This part closes the rear of an aircraft actuator and ties it to the airframe by a single pin. Take the rear face of the actuator's 70 mm square housing as datum: it has a central bore of 30 mm, 10 mm deep, and four M5 threads, 9.5 mm deep, on a 54 mm square. A 5 mm spacer plate with a 30.5 mm hole lies between. The pin's centre is 42 mm behind the datum, and its axis is square to the actuator's. It runs in a spherical bearing with an outer ring 22 mm across and 7 mm wide and a ball 12 mm wide. The fork clamps the ball, has cheeks of 15 mm radius and tilts 5° each way. The thrust is 4 kN, 5.4 kN at peak, both ways, for 100,000 cycles in a wet bay. We need 120 a year.

The eye has to be thin enough to tilt in a 12 mm fork, yet carry 5.4 kN. At 9 mm thick, its edge at the cheeks' rim swings to 15 × sin 5° + 4.5 × cos 5° = 5.8 mm, inside the 6 mm available. With a 29 mm head round a 22 mm bearing, two walls of 3.5 × 9 mm carry the load at 86 MPa. An eye concentrates stress about threefold, which comes close to the yield of 6061. So I use 17-4PH stainless, which also stands the wet, and mill plate and eye from one billet.

The bearing is pressed in against a 1 mm lip, which leaves its ring central. Radii of 6.5 mm lead the eye into the plate. The plate is 13 mm thick, with the four screw heads sunk 6 mm. An 8 mm spigot passes the spacer and enters the housing by 3 mm, so the bore centres the pin and the screws only have to carry the thrust.

The model, in FreeCAD:

```python
"""Eye plate. The origin is on its front face, 5 mm behind the housing's rear face; x points into the housing, and the pin lies along z."""

import math
import FreeCAD as App
import Part
from FreeCAD import Vector

X = Vector(1, 0, 0)
Z = Vector(0, 0, 1)


def corners(u, v):
    return [(a * u, b * v) for a in (-1, 1) for b in (-1, 1)]


CLEARANCE = {2: 2.4, 2.5: 2.9, 3: 3.4, 4: 4.5, 5: 5.5, 6: 6.6, 8: 9}  # ISO 273, medium
COUNTERBORE = {2.5: 5, 3: 6.5, 4: 7.5, 5: 9.5, 6: 11}  # for ISO 4762 heads
LEAD_IN = 0.5  # chamfer on bores and spigots
SLIP = 0.04  # play of a spigot, taken off the shaft
PRESS = 0.04  # interference of a spherical bearing, taken off its bore
SIDE = 70  # the square section
EDGE_R = 3
REAR_EYE_X, PLATE_X, PLATE_T = -42, -5, 13
SECTION_BOLTS = corners(27, 27)
REAR_SPIGOT_D = 30
EYE_BEARING = (10, 22, 12, 7, 18)  # ISO 12240-1 series G, GE10 FW: bore, outside, ball width, ring width, sphere
REAR_EYE_D, REAR_EYE_T = 29, 9  # the head is narrower than the ball, so that it tilts 5 degrees in a fork that clamps the ball


def spigot(place, way, d, height):
    r = (d - SLIP) / 2
    shaft = Part.makeCylinder(r, height - LEAD_IN, place, way)
    tip = Part.makeCone(r, r - LEAD_IN, LEAD_IN, place + way * (height - LEAD_IN), way)
    return shaft.fuse(tip)


def counterbore(place, way, size, seat, depth):
    head = Part.makeCylinder(COUNTERBORE[size] / 2, seat, place, way)
    return head.fuse(Part.makeCylinder(CLEARANCE[size] / 2, depth, place, way))


def bearing_seat(bearing, place, way, thickness):
    """Seat of a spherical bearing, central in an eye; the ring stops on a lip."""
    _, outside, _, width, _ = bearing
    r = (outside - PRESS) / 2
    lead_in = Part.makeCone(r + LEAD_IN, r, LEAD_IN, place, way)
    seat = Part.makeCylinder(r, (thickness + width) / 2, place, way)
    lip = Part.makeCylinder((outside - 2) / 2, thickness, place, way)
    return seat.multiFuse([lead_in, lip])


eye_x = REAR_EYE_X - PLATE_X

plate = Part.makeBox(PLATE_T, SIDE, SIDE, Vector(-PLATE_T, -SIDE / 2, -SIDE / 2))
plate = plate.makeFillet(EDGE_R, [e for e in plate.Edges if e.BoundBox.XLength > PLATE_T / 2 and e.BoundBox.YLength < 1 and e.BoundBox.ZLength < 1])

r = REAR_EYE_D / 2
root_r = 6.5
root_x = -PLATE_T - 0.5
low = -REAR_EYE_T / 2
mid = root_r * (1 - math.sqrt(0.5))


def at(x, y):
    return Vector(x, y, low)


outline = Part.Wire([
    Part.makeLine(at(-PLATE_T, -22), at(-PLATE_T, 22)),
    Part.makeLine(at(-PLATE_T, 22), at(root_x, 22)),
    Part.makeLine(at(root_x, 22), at(root_x, r + root_r)),
    Part.Arc(at(root_x, r + root_r), at(root_x - mid, r + mid), at(root_x - root_r, r)).toShape(),
    Part.makeLine(at(root_x - root_r, r), at(eye_x, r)),
    Part.Arc(at(eye_x, r), at(eye_x - r, 0), at(eye_x, -r)).toShape(),
    Part.makeLine(at(eye_x, -r), at(root_x - root_r, -r)),
    Part.Arc(at(root_x - root_r, -r), at(root_x - mid, -r - mid), at(root_x, -r - root_r)).toShape(),
    Part.makeLine(at(root_x, -r - root_r), at(root_x, -22)),
    Part.makeLine(at(root_x, -22), at(-PLATE_T, -22)),
])
eye = Part.Face(outline).extrude(Z * REAR_EYE_T)

part = plate.multiFuse([eye, spigot(Vector(0, 0, 0), X, REAR_SPIGOT_D, 3 - PLATE_X)]).removeSplitter()
part = part.cut(bearing_seat(EYE_BEARING, Vector(eye_x, 0, REAR_EYE_T / 2), Z * -1, REAR_EYE_T))
for y, z in SECTION_BOLTS:
    part = part.cut(counterbore(Vector(-PLATE_T, y, z), X, 5, 6, PLATE_T))

result = part.removeSplitter()
Part.show(result)
```
